Please design the cross bar of the fork from which a patient's harness hangs. The boom, a 60 mm wide and 40 mm high tube with a 52 × 32 mm bore, butts against the middle of its rear side and is welded there.

From that middle, the bar's centreline runs 182 mm each way. There it meets corner pieces that turn forward by 45° and lead to two arms; they will be cut from the section you pick. The hooks hang 250 mm to each side and 350 mm in front of the bar's axis. Either hook may have to take the whole 1,320 N.

Two 4 mm sensor cables come out of the boom and must part inside the bar, one to each arm. We build 300 a year.

A hook 350 mm in front twists the bar as much as it bends it, and a closed square tube is good at both. I use 40 × 40 × 4 mm in S355, as high as the boom.

At the boom's edge, 1,320 N on one hook gives 1,320 × 220 mm = 290 N m of bending, or 49 MPa. The twist is 1,320 × 350 mm = 462 N m, or 45 MPa of shear. The two combine to about 90 MPa, against a yield of 355.

The bar is sawn from stock, 364 mm long on the centreline, with a 22.5° mitre at each end and its longer side toward the boom. One 24 mm hole goes through the rear wall at mid length. It lies inside the boom's bore, so the cables pass unseen and the weld runs round it on full wall. A jig places the hole.

The part in FreeCAD (millimetres):

```python
"""Fork bar. The origin is one end of its centreline, not its middle; the bar runs along +x, +y points back to the boom, and z is up."""

import math
import FreeCAD as App
import Part
from FreeCAD import Vector

MITRE = 22.5
BOOM_HOLE_D = 24
FORK, FORK_R, FORK_CORNER = 40, 5, 68
FORK_WALL = 4
HOOK_Y = 250


def tan(degrees):
    return math.tan(math.radians(degrees))


def rounded_bar(w, h, r, length):
    bar = Part.makeBox(length + 2 * w, w, h, Vector(-w, -w / 2, -h / 2))
    return bar.makeFillet(r, [e for e in bar.Edges if e.BoundBox.XLength > length])


def tube(w, h, wall, r, length, start=0, end=0):
    """Hollow section along x from 0, w along y; start and end are its mitres."""
    outer = rounded_bar(w, h, r, length)
    inner = rounded_bar(w - 2 * wall, h - 2 * wall, r - wall, length + 4 * wall)
    inner.translate(Vector(-2 * wall, 0, 0))
    outline = Part.makePolygon([
        Vector(-w * tan(start), -w, -h),
        Vector(length - w * tan(end), -w, -h),
        Vector(length + w * tan(end), w, -h),
        Vector(w * tan(start), w, -h),
        Vector(-w * tan(start), -w, -h),
    ])
    between_mitres = Part.Face(outline).extrude(Vector(0, 0, 2 * h))
    return outer.cut(inner).common(between_mitres)


length = 2 * (HOOK_Y - FORK_CORNER)
fork_bar = tube(FORK, FORK, FORK_WALL, FORK_R, length, -MITRE, MITRE)
boom_hole = Part.makeCylinder(BOOM_HOLE_D / 2, FORK / 2, Vector(length / 2, FORK / 2, 0), Vector(0, -1, 0))

result = fork_bar.cut(boom_hole).removeSplitter()
Part.show(result)
```
